Clamped between the neck of a robot's beam and the flange of a swivel pivot, this part also holds the post that limits the swivel and the lower end of a rotating brush with its drive. With the swivel axis as datum, four M6 screws pass at 28 mm to either side and 13 mm above and below, the pivot centres on a 30 mm spigot 4 mm long, and the post has an M10 stud 58 mm to one side. On the other side, at 48 mm, the brush drive has two M6 threads, 2 mm below and 28 mm above the axis, and has to come down by 12 mm as the bristles wear. The new brush, 146 mm across, turns 96 mm below the swivel axis and reaches under this part. The drive's motor plate lies beside this part at the same depth; with the brush new, its near edge runs from 53.01 mm out and 38.47 mm below the axis to 60.84 mm out and 5.79 mm below. The brush side weighs about 50 N, the post takes up to 670 N across its axis, and 600 are needed a year for outdoor use.

The neck bears on one face, and pivot, post and brush drive on the other, so a flat plate does the job: 8 mm 6061, laser cut, then milled and drilled where fit matters, and anodised.

The 30 mm bore is milled, because it centres the pivot. The spigot fills half its depth. The four neck screws pass through 6.6 mm holes and clamp the plate between neck and pivot, so it needs no fastening of its own.

For the brush there are two upright slots, 6.6 mm wide and 18.6 mm long, which give the M6 screws 12 mm of travel. With the brush new, the screws stand at the slots' upper ends.

The outline is 134 mm wide and 59 mm high at the brush side, where the upper slot needs the height. It falls to 44 mm at the post, whose hole keeps 18 mm from its centre to the plate's end. The lower edge lies 21 mm below the swivel axis, 2 mm above the new bristles.

The lower corner on the brush side is rounded to 10 mm, which leaves 1.3 mm to the motor plate with the brush at its highest. Rounded to 4 mm, it would clear the motor plate by only 0.04 mm, less than the tolerance of laser cutting and the play of the screws, so the two could foul.

The model, in build123d:

```python
"""Swivel plate. Lies between neck and pivot, and carries the stop post and the brush plate.

The swivel axis is at x = 0, y = 96, with y up and the brush drive toward +x. The neck bears on z = 0, the other parts on z = 8.
"""

import math
from collections import namedtuple
from build123d import *

WHEEL_Y = 175
CROSS_Z = 96  # cross shaft and swivel
BEARINGS = {"6002": (15, 20.4, 32, 9), "6004": (20, 27, 42, 12), "6804": (20, 23.8, 32, 7), "6902": (15, 19.2, 28, 7)}  # bore, inner ring, outside, width; all sealed (2RS)
SEATS = {number: sizes[2] - 0.014 for number, sizes in BEARINGS.items()}  # M7
SPROCKET_HUB_D = 25
PITCH = 9.525
TEETH = 15
BRUSH_REACH, BRUSH_SLOPE = (42 - TEETH) / 2 * PITCH, 40
MOTOR_PILOT = 36
MOTOR_PCD = 47
MOTOR_PLATE_T, MOTOR_SLIDE, MOTOR_SLOT_AT, MOTOR_SLOT_RUN = 6, 5, 39.5, 7  # the brush motor slides out by 5, which takes up 10 of its chain
IDLER = (52, 50)
IDLER_SLOT_W, IDLER_SLOT_RUN, IDLER_SLOT_BACK = 9, 21, 2  # the upper idler slides in the bearing plate, and takes up two pitches
BRIDGE_T = 10
PILLARS = [(-120, 0), (120, 0), (0, 48)]
TAIL_T = 8
PLATE_T = 10
BLOCK_T = 15
NECK_PORTS = [(x, y) for x in (-28, 28) for y in (-13, 13)]
STOP_R = 58
GUARD_L = BRUSH_REACH + MOTOR_SLIDE
GUARD_EARS = [(0, 41), (GUARD_L, 41), (GUARD_L / 2, -41)]
BRUSH_DROP, SLOT_W, BLOCK_SCREWS, PLATE_SCREWS = 12, 6.6, [(-80, 24), (80, 24)], [(48, 94), (48, 124)]
UP, DOWN = (0, 0, 1), (0, 0, -1)
ON_FLOOR = (Align.CENTER, Align.CENTER, Align.MIN)
THREAD_PITCH = {3: 0.5, 4: 0.7, 5: 0.8, 6: 1, 8: 1.25, 10: 1.5}
SUNK_HEAD = 11.2  # ISO 10642, M5
Bore = namedtuple("Bore", "at along d depth kind")  # kind: drill, ream, tap, blind tap, flat (bottomed) or sunk (for ISO 10642)


def sin(degrees):
    return math.sin(math.radians(degrees))


def cos(degrees):
    return math.cos(math.radians(degrees))


def bolt_circle(centre, pcd):
    return [(centre[0] + pcd / 2 * cos(a), centre[1] + pcd / 2 * sin(a)) for a in range(45, 360, 90)]


def rounded(*corners):
    """A sketch through corners (x, y) or (x, y, radius)."""
    with BuildSketch() as face:
        Polygon(*[c[:2] for c in corners], align=None)
        for x, y, radius in (c for c in corners if len(c) == 3):
            fillet(face.vertices().sort_by_distance((x, y, 0))[0], radius)
    return face.sketch


def bores(d, depth, points, along=DOWN, kind="drill"):
    return [Bore(tuple(p), tuple(along), d, depth, kind) for p in points]


def drill(holes):
    """Cuts bores in the open part. Under a blind thread the tap drill goes three pitches deeper."""
    for d, depth, kind in sorted({h[2:] for h in holes}):
        with Locations(*[Plane(h.at, z_dir=h.along).location for h in holes if h[2:] == (d, depth, kind)]):
            Cylinder(d / 2, depth, align=ON_FLOOR, mode=Mode.SUBTRACT)
            if kind == "blind tap":
                Cylinder((d - THREAD_PITCH[d]) / 2, depth + 3 * THREAD_PITCH[d], align=ON_FLOOR, mode=Mode.SUBTRACT)
            if kind == "sunk":
                Cone(SUNK_HEAD / 2, d / 2, (SUNK_HEAD - d) / 2, align=ON_FLOOR, mode=Mode.SUBTRACT)


def slots(plane, places, width, depth):
    """Cuts slots (x, y, length) along the plane's x, from the plane down."""
    with BuildSketch(plane) as shape:
        for x, y, length in places:
            with Locations((x, y)):
                SlotOverall(length, width)
    extrude(shape.sketch, amount=depth, dir=-plane.z_dir, mode=Mode.SUBTRACT)


def at_z(points, z):
    return [(x, y, z) for x, y in points]


WHEEL_AXES, CROSS_AXIS = [(WHEEL_Y, 0), (-WHEEL_Y, 0)], (0, CROSS_Z)
LEAD_IN = 0.5


def lead_ins(seats):
    for seat in seats:
        with Locations(Plane(seat.at, z_dir=seat.along).location):
            Cone(seat.d / 2 + LEAD_IN, seat.d / 2, LEAD_IN, align=ON_FLOOR, mode=Mode.SUBTRACT)


NECK_SCREWS = [(x, CROSS_Z + y) for x, y in NECK_PORTS]
GUARD_SCREWS = [tuple(Vector(p).rotate(Axis.Z, BRUSH_SLOPE))[:2] for p in GUARD_EARS]


def bearing_seats(number, t, points):
    """From z = 0, each with a lip behind the outer ring."""
    bore, inner, outside, width = BEARINGS[number]
    return bores(SEATS[number], width, at_z(points, 0), UP) + bores(math.ceil(outside - (inner - bore)), t, at_z(points, 0), UP, "flat")


def on_brush_chain(along):
    return (along * cos(BRUSH_SLOPE), along * sin(BRUSH_SLOPE))


PILOT_D = 30
MOTOR_PLATE_SCREWS = [on_brush_chain(BRUSH_REACH + MOTOR_SLIDE / 2 + s * MOTOR_SLOT_AT) for s in (1, -1)]
MilledPlate = namedtuple("MilledPlate", "t outline windows seats holes slots")
PLATES = {
    "Swivel plate": MilledPlate(TAIL_T, [(-76, 75, 12), (58, 75, 10), (58, 134, 8), (30, 134, 20), (-76, 116, 12)], [], bores(PILOT_D, TAIL_T, at_z([CROSS_AXIS], TAIL_T)),
                                bores(6.6, TAIL_T, at_z(NECK_SCREWS, TAIL_T)) + bores(10.2, TAIL_T, [(-STOP_R, CROSS_Z, TAIL_T)]),
                                ([(x, y - BRUSH_DROP / 2) for x, y in PLATE_SCREWS], BRUSH_DROP, SLOT_W)),
    "Bearing block": MilledPlate(BLOCK_T, [(-90, 16, 8), (0, -34, 30), (90, 16, 8), (90, 46, 8), (68, 46, 8), (34, 28, 20), (-34, 28, 20), (-68, 46, 8), (-90, 46, 8)], [],
                                 bearing_seats("6004", BLOCK_T, [(0, 0)]), [], ([(x, y + BRUSH_DROP / 2) for x, y in BLOCK_SCREWS], BRUSH_DROP, SLOT_W)),
    "Brush plate": MilledPlate(PLATE_T, [(-36, -35, 30), (20, -37, 30), (82, -1, 20), (140, 70, 30), (140, 121, 10), (39, 134, 8), (39, 78, 10), (-6, 40, 10), (-38, 43, 10)], [],
                               bearing_seats("6804", PLATE_T, [(0, 0)]) + bores(SPROCKET_HUB_D + MOTOR_SLIDE + 4, PLATE_T, at_z([on_brush_chain(BRUSH_REACH + MOTOR_SLIDE / 2)], 0), UP, "flat"),
                               bores(6, PLATE_T, at_z(PLATE_SCREWS + MOTOR_PLATE_SCREWS, 0), UP, "tap") + bores(4, PLATE_T, at_z(GUARD_SCREWS, 0), UP, "tap"), None),
    "Motor plate": MilledPlate(MOTOR_PLATE_T, [(-30, -24, 10), (-10, -51, 8), (10, -51, 8), (30, -24, 10), (30, 24, 10), (10, 51, 8), (-10, 51, 8), (-30, 24, 10)], [],
                               bores(MOTOR_PILOT + 0.1, MOTOR_PLATE_T, [(0, 0, 0)], UP), bores(5.5, MOTOR_PLATE_T, at_z(bolt_circle((0, 0), MOTOR_PCD), MOTOR_PLATE_T), DOWN, "sunk"),
                               ([(0, s * MOTOR_SLOT_AT) for s in (1, -1)], MOTOR_SLOT_RUN, SLOT_W)),
    "Bearing plate": MilledPlate(BRIDGE_T, [(-196, -20, 18), (-150, -20, 20), (-132, -9, 20), (132, -9, 20), (150, -20, 20), (196, -20, 18), (196, 20, 18), (158, 20, 20), (21, 95, 10),
                                            (21, 117, 15), (-21, 117, 15), (-21, 95, 10), (-158, 20, 20), (-196, 20, 18)],
                                 [[(-136, 11, 4), (-9, 11, 6), (-9, 80, 6)], [(9, 11, 6), (38, 11, 6), (38, 64, 6), (9, 80, 6)], [(66, 11, 6), (136, 11, 4), (66, 49, 6)]],
                                 bearing_seats("6902", BRIDGE_T, (CROSS_AXIS, *WHEEL_AXES)), bores(6.6, BRIDGE_T, at_z(PILLARS, 0), UP),
                                 ([(IDLER[0], IDLER[1] + IDLER_SLOT_BACK - IDLER_SLOT_RUN / 2)], IDLER_SLOT_RUN, IDLER_SLOT_W))}


def plate_blank(plate):
    with BuildPart() as blank:
        extrude(rounded(*plate.outline), amount=plate.t, dir=UP)
        for window in plate.windows:
            extrude(rounded(*window), amount=plate.t, dir=UP, mode=Mode.SUBTRACT)
    return blank.part


plate = PLATES["Swivel plate"]

with BuildPart() as part:
    add(plate_blank(plate))
    drill([*plate.seats, *plate.holes])
    lead_ins(plate.seats)
    if plate.slots:
        middles, run, width = plate.slots
        slots(Plane((0, 0, plate.t), (0, 1, 0), UP), [(y, -x, run + width) for x, y in middles], width, plate.t)

result = part.part
```
